- Moving seal between the two chambers of a hand air pump, which must also let air pass upwards through the plunger and not back.
- Datum: the housings' joint plane, on the axis.
- Rim: flange faces 1.6 mm apart, with facing grooves 5 mm wide on a 138.5 mm circle, 3.2 mm from floor to floor.
- Bowls above and below: 128 mm bore at the joint, tapering 2°.
- Plunger: two metal cups, back to back, 106 mm across with 9 mm corners, held 3.2 mm apart by a 15.9 mm round spacer. It travels from -43.5 to +41.5 mm and tilts up to 5°.
- Both cups have an 8 mm hole 25 mm off the axis; the holes must stay in line and not leak. On the opposite side, at 26.5 mm, the lower cup has a 20 mm port and the upper one a 29 x 34 mm window. With the port on +X, the window is long in Y and its middle lies 2.5 mm towards +Y.
- 51 kPa across it; dry air, then silty water, outdoors.
- 1,000 a year, plus spares.

An 85 mm stroke is too long for a flat sheet, so this is a cup whose wall rolls over. It is compression moulded in neoprene, part rolled, with its floor 10 mm above the joint, so that neither end of the stroke starts from a fully turned shape.

The wall is 2 mm thick. Its fold has a 4 mm centre-line radius, which strains the surface by 25%. The rim bead is 4 mm thick and is squeezed 20% in its grooves.

The floor is 3.2 mm thick, as the spacer. Two raised rings and a collar stand 4 mm high, so the cups squeeze them by 20% and no more. An 8 mm peg through the collar keys both cups.

The outlet valve is part of the floor: a hollow cap with a 26 mm brim over the 20 mm port, on a hinge 12 mm wide. It is moulded 1° toe down, so that it closes by itself.

CAD program (FreeCAD, mm):

```python
"""Diaphragm."""

import FreeCAD as App
import Part
from FreeCAD import Vector
from math import cos, radians, sin, tan

DRAFT = 2
BEAD_CIRCLE, BEAD_D, WALL_T = 138.5, 4, 2
ROLL_OUTER_R, ROLL_DEPTH, ROLL_EDGE_R = 62.5, 15, 3
FLOOR_Z, FLOOR_T, FLOOR_HOLE = 10, 3.2, 15.5  # as thick as the spacer that stands in its hole
SEAL_RADII, SEAL_W, SEAL_H = (9.5, 43), 2, 4  # two rings on the floor, which the plates squeeze by 20%
PEG_X, PEG_D, PEG_COLLAR_D = -25, 8, 12  # a peg keys both plates to the floor, and its collar seals their holes
FLAPPER_X = 26.5
CAP_D = 26
CAP_H = 10
CAP_T = 3
PORT_D = 20
FLAPPER_SET = 1  # moulded so many degrees toe down about its hinge, so that the whole brim presses on the plate
WINDOW_W, WINDOW_L, HINGE_W, HINGE_Y = 29, 34, 12, 16
WINDOW = (FLAPPER_X, (WINDOW_L - WINDOW_W) / 2)
PLATE_D = 106
PLATE_T = 3
PLATE_R = 9
PLATE_Z = FLOOR_T / 2 + PLATE_T
UNDERSIDE_Z = FLOOR_Z - FLOOR_T / 2

X, Y, Z = Vector(1, 0, 0), Vector(0, 1, 0), Vector(0, 0, 1)


def lean(height):
    return height * tan(radians(DRAFT))


def line(start, end):
    return Part.LineSegment(start, end).toShape()


def arc(start, middle, end):
    return Part.Arc(start, middle, end).toShape()


def corner_arc(start, corner, end):
    """The arc that rounds a corner, tangent to both of its sides."""
    side, chord = (corner - start).Length, (end - start).Length
    middle = ((start + end) * side + corner * chord) * (1 / (2 * side + chord))
    return arc(start, middle, end)


def slot(centre, length, width, across, along):
    """A face with round ends, whose length includes them."""
    side, end, tip = across * (width / 2), along * ((length - width) / 2), along * (length / 2)
    return Part.Face(Part.Wire([
        line(centre + side - end, centre + side + end),
        arc(centre + side + end, centre + tip, centre - side + end),
        line(centre - side + end, centre - side - end),
        arc(centre - side - end, centre - tip, centre + side - end),
    ]))


def ring(face):
    return face.revolve(Vector(0, 0, 0), Z, 360)


def roll_line():
    """The middle of the diaphragm's wall, from the floor to the bead."""
    inner, outer = (PLATE_D + WALL_T) / 2, ROLL_OUTER_R - lean(ROLL_DEPTH)
    roll_r = (outer - inner) / 2
    shoulder_r = PLATE_R + WALL_T / 2
    # from each corner of the leaning outer wall to the ends of its arc
    half_turn = radians((90 - DRAFT) / 2)
    roll_t, edge_t = roll_r * tan(half_turn), ROLL_EDGE_R * tan(half_turn)
    dx, dz = sin(radians(DRAFT)), cos(radians(DRAFT))
    turns = [
        (
            Vector(inner - shoulder_r, 0, FLOOR_Z),
            Vector(inner, 0, FLOOR_Z),
            Vector(inner, 0, FLOOR_Z - shoulder_r),
        ),
        (
            Vector(inner, 0, -ROLL_DEPTH + roll_r),
            Vector(inner, 0, -ROLL_DEPTH),
            Vector(inner + roll_r, 0, -ROLL_DEPTH),
        ),
        (
            Vector(outer - roll_t, 0, -ROLL_DEPTH),
            Vector(outer, 0, -ROLL_DEPTH),
            Vector(outer + roll_t * dx, 0, -ROLL_DEPTH + roll_t * dz),
        ),
        (
            Vector(ROLL_OUTER_R - edge_t * dx, 0, -edge_t * dz),
            Vector(ROLL_OUTER_R, 0, 0),
            Vector(ROLL_OUTER_R + edge_t, 0, 0),
        ),
    ]
    edges = []
    last = Vector(FLOOR_HOLE, 0, FLOOR_Z)  # starts within the floor
    for start, corner, end in turns:
        edges += [line(last, start), corner_arc(start, corner, end)]
        last = end
    edges.append(line(last, Vector(BEAD_CIRCLE / 2, 0, 0)))
    return Part.Wire(edges)


# The deep cup is moulded part rolled over, as it stands 11 mm above mid-stroke
floor_r = PLATE_D / 2 - PLATE_R
bottom_in = Vector(FLOOR_HOLE / 2, 0, UNDERSIDE_Z)
bottom_out = Vector(floor_r, 0, UNDERSIDE_Z)
top_out = Vector(floor_r, 0, FLOOR_Z + FLOOR_T / 2)
top_in = Vector(FLOOR_HOLE / 2, 0, FLOOR_Z + FLOOR_T / 2)
floor = ring(Part.Face(Part.Wire([
    line(bottom_in, bottom_out),
    arc(bottom_out, Vector(floor_r + FLOOR_T / 2, 0, FLOOR_Z), top_out),
    line(top_out, top_in),
    line(top_in, bottom_in),
])))
seals = [ring(slot(Vector(r, 0, FLOOR_Z), SEAL_H, SEAL_W, X, Z)) for r in SEAL_RADII]
wall = ring(Part.Face(roll_line().makeOffset2D(WALL_T / 2).Wires[0]))
bead = Part.makeTorus(BEAD_CIRCLE / 2, BEAD_D / 2)
diaphragm = floor.multiFuse(seals).removeSplitter().fuse(wall).fuse(bead)

collar = Part.makeCylinder(PEG_COLLAR_D / 2, SEAL_H, Vector(PEG_X, 0, FLOOR_Z - SEAL_H / 2))
peg = Part.makeCylinder(PEG_D / 2, 2 * PLATE_Z, Vector(PEG_X, 0, FLOOR_Z - PLATE_Z))
diaphragm = diaphragm.fuse(collar).fuse(peg).removeSplitter()

# the gap round the flapper, which leaves its hinge as thick as the floor
hinge = Part.makeBox(
    HINGE_W, WINDOW_L, FLOOR_T, Vector(FLAPPER_X - HINGE_W / 2, 0, UNDERSIDE_Z)
)
gap = (
    slot(Vector(WINDOW[0], WINDOW[1], UNDERSIDE_Z), WINDOW_L, WINDOW_W, X, Y)
    .extrude(Vector(0, 0, FLOOR_T))
    .cut(hinge)
)
diaphragm = diaphragm.cut(gap)


def flapper_cone(diameter, height):
    """A drafted cone on the underside of the floor, turned about the flapper's hinge."""
    cone = Part.makeCone(
        diameter / 2, diameter / 2 - lean(CAP_H), height, Vector(FLAPPER_X, 0, UNDERSIDE_Z)
    )
    return cone.rotated(Vector(FLAPPER_X, HINGE_Y, UNDERSIDE_Z), X, FLAPPER_SET)


# a hollow cap, whose brim shuts the port
diaphragm = diaphragm.fuse(flapper_cone(CAP_D, CAP_H)).cut(flapper_cone(PORT_D, CAP_H - CAP_T))
diaphragm = diaphragm.removeSplitter()
cap_top = max(diaphragm.Faces, key=lambda face: face.CenterOfMass.z)
diaphragm = diaphragm.makeFillet(WALL_T / 2, cap_top.Edges)

result = diaphragm
Part.show(result)
```
